Road wheel and idler for a robot's track, 160 a year. The track is two 08B roller chains joined by slats, and the wheel carries both strands and stops them from climbing off in turns.

Datum: the midplane between the strands, whose centres lie 51.7 mm to each side. Rollers are 8.5 mm in diameter, and their pins must run 48.6 mm from the axle's centre. The inner plates are 7.75 mm apart and 11.8 mm high; pins are 17 mm long overall. The slats' backs pass 57 mm from the axle's centre.

The fixed axle is 15 mm in diameter, for two sealed bearings 15 × 35 × 11 with their outer faces 55 mm from the midplane. Its root flange, 32 mm in diameter, reaches to 63.5 mm from the midplane; the hull's side is at 69.5.

Shock load is 610 N. Expect mud, grit and water.

Two strands on one axle suggest a spool. I turn it from acetal, which doesn't rust and runs quietly on steel rollers.

The rims are 88.7 mm in diameter, so the rollers carry the pins at the asked radius. They are 6.6 mm wide and pass between the link plates with about 0.6 mm a side.

A 112 mm flange stands outside each strand, 0.8 mm from the pin ends. It reaches 13 mm past the plates' inner edges and stays 1 mm inside the slats' backs. A 72 mm recess in each end clears the axle's flange.

The bearing seats are bored 0.1 mm under size, since plastic needs more interference than metal. Between the rims the body narrows to 41 mm, and six 12 mm holes through each rim's web let mud fall out. Flanges, rims, waist and one seat are turned in one chucking, so they run true to each other.

CAD program (CadQuery, mm):

```python
"""Wheel. The rims run on the chains' rollers, from z = 0 to WHEEL_L; the flanges stand beyond them. The midplane between the strands is at z = WHEEL_L / 2."""

import cadquery as cq

LEAD = 0.5
TIGHT_PLASTIC = 0.1
B6202 = (15, 35, 11, 21.4)
WHEEL_D, WHEEL_L, RIM_W, WHEEL_WAIST, WHEEL_BORE, WHEEL_HOLE, WHEEL_PCD = 88.7, 110, 6.6, 41, 30, 12, 58
LIP_D, LIP_T, LIP_LEAD, LIP_GAP, LIP_ROOT, LIP_BORE = 112, 4, 2, 6, 83, 72  # a flange outside each strand, 0.8 from its pins, reaches 13 past the plates' inner edge
SIDES = (-1, 1)


def half_section(*corners):
    """Half the section of a turned piece from its corners (diameter, z); a third number chamfers that corner."""
    points, out = [cq.Vector(c[0] / 2, c[1]) for c in corners], []
    for k, (p, corner) in enumerate(zip(points, corners)):
        out += [p + (points[(k + way) % len(points)] - p).normalized() * corner[2] for way in SIDES] if len(corner) > 2 else [p]
    return cq.Workplane("XZ").polyline([(p.x, p.y) for p in out]).close()


seat, width, face = B6202[1] - TIGHT_PLASTIC, B6202[2], -LIP_GAP - LIP_T
half = [(WHEEL_BORE, width), (seat, width), (seat, 0, LEAD), (LIP_BORE, 0), (LIP_BORE, face, LEAD), (LIP_D, face, LEAD), (LIP_D, -LIP_GAP, LIP_LEAD), (LIP_ROOT, -LIP_GAP), (LIP_ROOT, 0),
        (WHEEL_D, 0, LEAD), (WHEEL_D, RIM_W, LEAD), (WHEEL_WAIST, RIM_W)]
wheel = half_section(*half, *[(c[0], WHEEL_L - c[1], *c[2:]) for c in reversed(half)]).revolve(360, (0, 0, 0), (0, 1, 0))
holes = cq.Workplane("XY").polarArray(WHEEL_PCD / 2, 30, 360, 6).circle(WHEEL_HOLE / 2).extrude(WHEEL_L)
wheel = wheel.cut(holes)  # mud falls out here

result = wheel
```
